The front end of a telescopic boom needs a rim. The boom is an 80 mm square tube with 6 mm walls, and its floor is cut open for 44 mm of its width at this end. A collar is welded around the tube and ends flush with it; its face stands out 8 mm at the top and sides, the outer 3 mm of them rounded off, and further below. Measured from the boom's axis, a 60 mm square slide passes through the middle and twists by up to 1.4 degrees under load. At assembly the slide comes in from behind with its fork already on: 56 mm wide, 64 mm high with rounded edges, and tilted so that its tip stands 0.9 mm high. Rollers under the slide begin 6 mm behind the tube's end, so nothing may project backward. The build rate is 20 a year.

The rim must tie the cut tube together again and still let the fork through. A flat frame does both, laser cut from 6 mm S235 and welded to the tube's end.

Outside it is 80 mm square, like the tube. The mouth is 67 mm square. The fork is 64 mm high, so it has 1.5 mm above and below, of which its tilt takes 0.9 mm. The slide itself then has 3.5 mm all round. Its twist moves a corner by about 1 mm, so it never touches the frame.

That leaves a border 6.5 mm wide, about the tube's own wall. A 4 mm fillet weld runs round its outer edge, onto the collar's face, which has at least 5 mm of flat beside the frame. The lower border bridges the 44 mm opening in the floor. The corners are 6 mm outside and 3 mm in the mouth.

The part in build123d (millimetres):

```python
"""Nose plate."""

from build123d import *

def about(w, h):
    return (-w / 2, w / 2, -h / 2, h / 2)


PLATE_T = 6
COVER_R = 6
BOOM_W = 80
MOUTH_W, MOUTH_R = 67, 3  # the fork passes through it when the slide goes in from behind
CUT = Mode.SUBTRACT


def slab(span, start, end, r=0, plane=Plane.XY, mode=Mode.ADD):
    """A rectangle (u0, u1, v0, v1) with corner radius r, from start to end along the plane's normal."""
    u0, u1, v0, v1 = span
    with BuildSketch(plane.offset(start)) as outline:
        with Locations(((u0 + u1) / 2, (v0 + v1) / 2)):
            RectangleRounded(u1 - u0, v1 - v0, r) if r else Rectangle(u1 - u0, v1 - v0)
    extrude(outline.sketch, amount=end - start, mode=mode)


with BuildPart() as plate:
    slab(about(BOOM_W, BOOM_W), 0, PLATE_T, COVER_R)
    slab(about(MOUTH_W, MOUTH_W), 0, PLATE_T, MOUTH_R, mode=CUT)

result = plate.part
```
